To level a hand plane's cutting edge, the user swings a lever under the blade. This piece sits on the lever and pushes the blade sideways from inside its slot.
- Blade: 2 mm thick, slot 11.1 mm wide. It slides lengthwise past this piece and swings by about a degree.
- A second plate lies directly on top of the blade and must not be touched.
- Lever: 2 mm steel strip with a 3.1 mm hole. Its upper face is 1.5 mm below the blade's underside. Play at its pivot lets it tip by up to 1.1°, on an edge 16.5 mm from this piece's centre, which lifts this piece.
- Under the lever there is 1.5 mm of room.
- Sideways force: up to 470 N.
- Permanently fixed to the lever; little play in the slot, since play is lost from the adjustment.
- 10,000 pieces a year.

A round disc keeps the same width in the slot at every angle of the lever, so that is the shape. At 10.85 mm it has 0.25 mm of play in the 11.1 mm slot.

From the lever's face to the upper plate is 3.5 mm. The disc is 2.8 mm thick, so with the lever flat it clears the plate by 0.7 mm and bears on 0.9 mm of the blade's edge below its rounded rim. It needs that clearance: when the lever tips by 1.1°, the far side of the disc's top, 21.5 mm from the edge on which the lever tips, rises 0.4 mm, which leaves 0.3 mm. A 3.2 mm disc would bear on 1.3 mm of the edge, but with only 0.3 mm of clearance when flat it would meet the plate when tipped. Its broad underside rests on the lever and resists tipping.

A 3 mm shank passes through the strip: 470 N over 7.1 mm² is 66 MPa in shear. The tail is riveted over to 4.6 mm across and 1 mm high, inside the 1.5 mm below.

Disc and shank are cold headed in one piece from C10C, which is soft enough to rivet, then zinc plated.

The part in CadQuery (millimetres):

```python
"""Lateral disc."""

import cadquery as cq

LEVER_T = 2
DISC_D = 10.85
DISC_T = 2.8
RIVET_D = 3
SET_D = 4.6
SET_T = 1

set_tail = (
    cq.Workplane("XY", origin=(0, 0, -LEVER_T - SET_T))
    .circle(SET_D / 2)
    .extrude(SET_T)
    .faces("<Z")
    .edges()
    .fillet(0.6)
)

rivet = cq.Workplane("XY", origin=(0, 0, -LEVER_T)).circle(RIVET_D / 2).extrude(LEVER_T)

disc_head = (
    cq.Workplane("XY")
    .circle(DISC_D / 2)
    .extrude(DISC_T)
    .faces("<Z")
    .edges()
    .fillet(0.3)
    .faces(">Z")
    .edges()
    .fillet(0.4)
)

result = disc_head.union(rivet).union(set_tail)
```
